- Holds a polyurethane buffer at the end of a rail and stops a runaway 2.2 t carriage.
- Datum: front edge and top face of a steel pad, 235 mm long and 120 mm wide, just beyond the rail's end.
- The pad has four M16 threads, 155 and 211 mm behind the front edge and 28 mm either side of the centre line.
- Buffer: 100 mm in diameter and 100 mm long, on an M12 stud 35 mm long. Its axis is 94 mm above the pad and its base is level with the pad's front edge.
- Impact at 1 m/s: 555 J per stop. If the buffer crushes 50 mm with evenly rising force, the peak is 22 kN.
- It must come off so that the rail's blocks can be taken out.
- Dusty hall. 160 needed a year.

The 22 kN push acts 94 mm above the pad and tries to lift the front of the stop. A solid block takes this with no welds of its own, so I flame-cut the side profile from 100 mm S235 plate.

The upright is 150 mm high, which backs nearly the whole 100 mm buffer. It tapers from 125 mm at the foot to 90 mm at the top. The foot runs back 235 mm and is 38 mm thick, with four clearance holes for M16 screws, so the stop lifts off when the blocks must come out.

The weakest section crosses the first pair of holes, where 65 mm of width is left. Bending there is 22,000 × 75 / (65 × 38² / 6) = 105 MPa, about 115 MPa with the direct push, against 215 MPa yield at this thickness. An M12 thread 41 mm deep takes the buffer's stud. Only the holes are machined.

The model, in build123d:

```python
"""End stop."""

from typing import NamedTuple
from build123d import *

X = Vector(1, 0, 0)
Z = Vector(0, 0, 1)
ADD, CUT = Mode.ADD, Mode.SUBTRACT
STOCK = 3  # left on a casting wherever it is machined
LEAD = 0.5  # lead-in chamfer of seats and shaft ends
PITCH = {3: 0.5, 4: 0.7, 5: 0.8, 6: 1, 8: 1.25, 10: 1.5, 12: 1.75, 16: 2, 20: 2.5, 24: 3, 30: 2}
CLEARANCE = {3: 3.4, 4: 4.5, 5: 5.5, 6: 6.6, 8: 9, 10: 11, 12: 13.5, 16: 17.5, 20: 22, 24: 25}
HEAD = {3: 5.5, 4: 7, 5: 8.5, 6: 10, 8: 13, 10: 16, 12: 18, 16: 24, 20: 30, 24: 44}


def at_z(z, x=0, y=0, way=1):
    return Plane((x, y, z), X, Z * way)


def spot(frame, *point):
    """A point of a frame, seen from outside it."""
    return (frame * Pos(Vector(*point))).position


def aim(frame, *way):
    return (spot(frame, *way) - frame.position).normalized()


def spots(plane, points):
    return [plane.from_local_coords((u, v, 0)) for u, v in points]


def grid(plane, du, dv, nu=2, nv=2):
    return spots(plane, [((i - (nu - 1) / 2) * du, (j - (nv - 1) / 2) * dv) for j in range(nv) for i in range(nu)])


class Holes(NamedTuple):
    """Like holes that open toward out. kind: through, flat, ream, tap or tap through."""
    points: list
    out: Vector
    d: float
    depth: float
    kind: str = "through"


class Seat(NamedTuple):
    """A round recess below a plane. core: the hole that is there before; island: a spigot left standing."""
    plane: Plane
    d: float
    depth: float
    core: float = 0
    island: float = 0
    lead: float = LEAD


class Pad(NamedTuple):
    """An oblong with round corners, milled down to a plane."""
    plane: Plane
    length: float
    width: float
    height: float = STOCK
    corner: float = 11


class Screws(NamedTuple):
    """A screwed joint: points on the face where two pieces meet, and the way to the heads. Screws are class 12.9, set with thread locker."""
    points: list
    way: Vector
    m: int
    grip: float
    length: int
    sink: float = 0

    def at(self, frame):
        frame = frame.location if isinstance(frame, Plane) else frame
        return self._replace(points=[spot(frame, p) for p in self.points], way=aim(frame, self.way))

    def seats(self, above=0):
        return [p + self.way * (self.grip + above) for p in self.points]

    def clear(self):
        sunk = [Holes(self.seats(self.sink), self.way, HEAD[self.m] + 2, self.sink, "flat")] if self.sink else []
        return [*sunk, Holes(self.seats(), self.way, CLEARANCE[self.m], self.grip)]

    def tapped(self, through=0):
        return [Holes(self.points, self.way, self.m, through or self.length - self.grip + 2 * PITCH[self.m], "tap through" if through else "tap")]


STOP_L = 235
STOP_W = 100
BUFFER_Z = 94
STOP_SIDE = [(0, 0), (STOP_L, 0), (STOP_L, 38), (125, 38, 10), (90, 150, 10), (0, 150, 10)]
STOP_SCREWS = Screws(grid(at_z(0, 183), 56, 56), Z, 16, 38, 60)  # a stop comes off to let the blocks out


def outline(corners):
    """A face through corners (u, v) or (u, v, radius)."""
    turning = sum(a[0] * b[1] - a[1] * b[0] for a, b in zip(corners, [*corners[1:], corners[0]]))
    with BuildSketch() as sketch:
        Polygon(*[c[:2] for c in (corners if turning > 0 else corners[::-1])], align=None)
        for u, v, r in (c for c in corners if len(c) > 2 and c[2]):
            fillet(sketch.vertices().sort_by_distance((u, v, 0))[0], r)
    return sketch.face()


def oblong(length, width, r=0, u=0, v=0):
    return [(u + i * length / 2, v + j * width / 2, r) for i, j in ((-1, -1), (1, -1), (1, 1), (-1, 1))]


def prism(plane, corners, z0, z1, mode=ADD, edge=0):
    """An extruded outline; edge rounds its far rim."""
    solid = extrude(plane.offset(z0) * outline(corners), z1 - z0, dir=plane.z_dir, mode=Mode.PRIVATE).solid()
    far = Axis(plane.origin, plane.z_dir * (z1 - z0))
    add(solid.fillet(edge, solid.faces().sort_by(far)[-1].edges()) if edge else solid, mode=mode)


def slab(corners, y0, y1, mode=ADD, edge=0):
    """An outline in x and z, extruded along y."""
    prism(Plane.XZ, corners, -y0, -y1, mode, edge)


def cutter(plane, d, depth):
    return Solid.make_cylinder(d / 2, depth + 0.5, plane.offset(-depth))


def chips(c):
    """The solids that a hole pattern, seat, pad or groove takes away."""
    if isinstance(c, Holes):
        mouths = [Plane(p, z_dir=c.out) for p in c.points]
        if c.kind != "tap":
            return [cutter(mouth, c.d, c.depth + 0.5 * ("through" in c.kind)) for mouth in mouths]
        hole = cutter(Plane.XY, c.d, c.depth).fuse(cutter(Plane.XY, c.d - PITCH[c.d], c.depth + 2 * PITCH[c.d]))  # the core hole goes deeper
        return [mouth * hole for mouth in mouths]
    if isinstance(c, Seat):
        rim = [(c.d, -c.lead), (c.d + 2 * c.lead + 1, 0.5)] if c.lead else [(c.d, 0.5)]
        middle = [(c.island - 2 * LEAD - 1, 0.5), (c.island, -LEAD)] if c.island else [(0, 0.5)]
        half = Plane.XZ * outline([(d / 2, z) for d, z in [(c.island, -c.depth), (c.d, -c.depth), *rim, *middle]])
        return [c.plane * Solid.revolve(half, 360, Axis.Z)]
    if isinstance(c, Pad):
        return [c.plane * Solid.extrude(outline(oblong(c.length, c.width, min(c.corner, c.width / 2 - 0.01))), Z * (c.height + 0.5))]
    return [c.plane * Solid.revolve(Plane.XZ * outline([(c.root / 2, -c.width), (c.d / 2, -c.width), (c.d / 2, 0), (c.root / 2, 0)]), 360, Axis.Z)]


def machine(cuts):
    if cuts:
        add([solid for c in cuts for solid in chips(c)], mode=CUT)


END_STOP_CUTS = [Holes([Z * BUFFER_Z], -X, 12, 41, "tap"), *STOP_SCREWS.clear()]


def end_stop_blank():
    with BuildPart() as part:
        slab(STOP_SIDE, -STOP_W / 2, STOP_W / 2)
    return part.part


with BuildPart() as part:
    add(end_stop_blank())
    machine(END_STOP_CUTS)

result = part.part
```
